Background: a robot gripper lifts oily machined housings by two opposed fingers. Heights are measured up from the fingertip, x outward from the finger's centre line, y across.

Requirements:
- Hangs from a steel plate at height 142, which has M5 clearance holes at x = ±9.5, y = ±10 and seats for 8 mm centring sleeves at (−9.5, −10) and (9.5, 10). The sleeves are 4 mm long and stand half in each part.
- Carries a pad 32 mm high and 35 mm wide on its inner side at the tip, its back at x = −16, with two M3 screws at height 16, y = ±10.
- Carries a side gusset on the face at y = −17.5, from height 88.3 up, with M4 screws at x = ±10.5, heights 96.5 and 121.
- Pad force up to 1,120 N outward.
- The tip goes down between parts and clamps.
- Both fingers together under 0.8 kg.
- 800 a year.

Plate and pad both want a block about 32 × 35 mm, but the length between them doesn't. I keep full width at the tip and the root and scallop the shank to 19 mm across, with 10 mm coves that a cutter leaves by itself. On the gusset's side the scallop stops at height 88.3, so the gusset has a full face to lie on.

The shank keeps the full 32 mm along the force, because that is what resists bending. At the upper gusset screws, 1,120 N × 105 mm = 118 N m on about 29 × 32 mm, less two M4 holes, gives 27 MPa, and the root sees much the same. Aluminium 6061-T6 is ample and weighs about 0.31 kg a finger; steel would be 0.9 kg and miss the limit.

The tip's outer corner is bevelled 20 × 20 mm to slip past clamps. The root has M5 threads 12.5 mm deep and two sleeve seats, so a replacement finger lands in the same place. It is milled from square bar in four set-ups and anodised.

The model, in CadQuery:

```python
"""Finger."""

import math
import cadquery as cq

CORE = {2: 1.6, 3: 2.5, 4: 3.3, 5: 4.2, 8: 6.8, 10: 8.5}
POINT = 140
LEAD = 0.3  # lead-in of seats and pins
JAW_SLEEVE_IN = 2.1
FINGER_L = 142
FINGER_T = 32
FINGER_W = 35
SHANK_W, COVE_R, TIP_H, TIP_BEVEL, NECK_Z = 19, 10, 32, 20, 124.5
FINGER_SCREWS = [(x, y) for x in (-9.5, 9.5) for y in (-10, 10)]
FINGER_TAP = 12.5
FINGER_DRILL = 15
FINGER_SLEEVE, FINGER_SLEEVES = 8, [FINGER_SCREWS[0], FINGER_SCREWS[-1]]
GUSSET_Z = 88.3
GUSSET_SCREWS, GUSSET_TAP, GUSSET_DRILL = [(x, z) for x in (-10.5, 10.5) for z in (96.5, 121)], 9, 11
PAD_SCREW_Y = 10
PAD_TAP = 7.5
PAD_DRILL = 9.5


def turned(*profile):
    """A tool turned about z from its half profile."""
    return cq.Workplane("XZ").polyline(profile).close().revolve(360, (0, 0, 0), (0, 1, 0)).val()


def bore(d, deep, lead):
    """A flat-bottomed hole, with its lead-in."""
    r = d / 2
    return turned((0, 0), (r + lead, 0), (r, -lead), (r, -deep), (0, -deep))


def tapped(m, deep, core_deep, point=POINT):
    """A tapped hole that ends in the drill's point."""
    r, core_r = m / 2, CORE[m] / 2
    tip = core_r / math.tan(math.radians(point / 2))
    return turned(
        (0, 0), (r, 0), (r, -deep), (core_r, -deep), (core_r, -core_deep), (0, -core_deep - tip)
    )


def at(face, points, tool):
    """The tool at each point of a face."""
    return face.pushPoints(points).eachpoint(lambda loc: tool.moved(loc), useLocalCoordinates=True)


def finger_blank():
    """A scallop with two coves in each side leaves the shank."""
    deep = (FINGER_W - SHANK_W) / 2
    spare = COVE_R - math.sqrt(COVE_R**2 - (COVE_R - deep) ** 2)
    blank = cq.Workplane("XY").box(FINGER_T, FINGER_W, FINGER_L, centered=(True, True, False))
    for side, top in ((-1, GUSSET_Z), (1, NECK_Z)):
        scallop = (
            cq.Workplane("XY")
            .box(FINGER_T, FINGER_W, top - TIP_H + 2 * spare)
            .edges("|X")
            .fillet(COVE_R)
            .translate((0, side * (SHANK_W + FINGER_W) / 2, (top + TIP_H) / 2))
        )
        blank = blank.cut(scallop)
    return blank


front = cq.Workplane("XZ", origin=(0, -FINGER_W / 2, 0))
left = cq.Workplane("ZY", origin=(-FINGER_T / 2, 0, 0))
top_face = cq.Workplane("XY", origin=(0, 0, FINGER_L))

pad_screws = [(TIP_H / 2, y) for y in (-PAD_SCREW_Y, PAD_SCREW_Y)]

result = (
    finger_blank()
    .faces("<Z")
    .edges(">X")
    .chamfer(TIP_BEVEL)
    .cut(at(front, GUSSET_SCREWS, tapped(4, GUSSET_TAP, GUSSET_DRILL)))
    .cut(at(left, pad_screws, tapped(3, PAD_TAP, PAD_DRILL)))
    .cut(at(top_face, FINGER_SCREWS, tapped(5, FINGER_TAP, FINGER_DRILL)))
    .cut(at(top_face, FINGER_SLEEVES, bore(FINGER_SLEEVE, JAW_SLEEVE_IN, LEAD)))
)
```
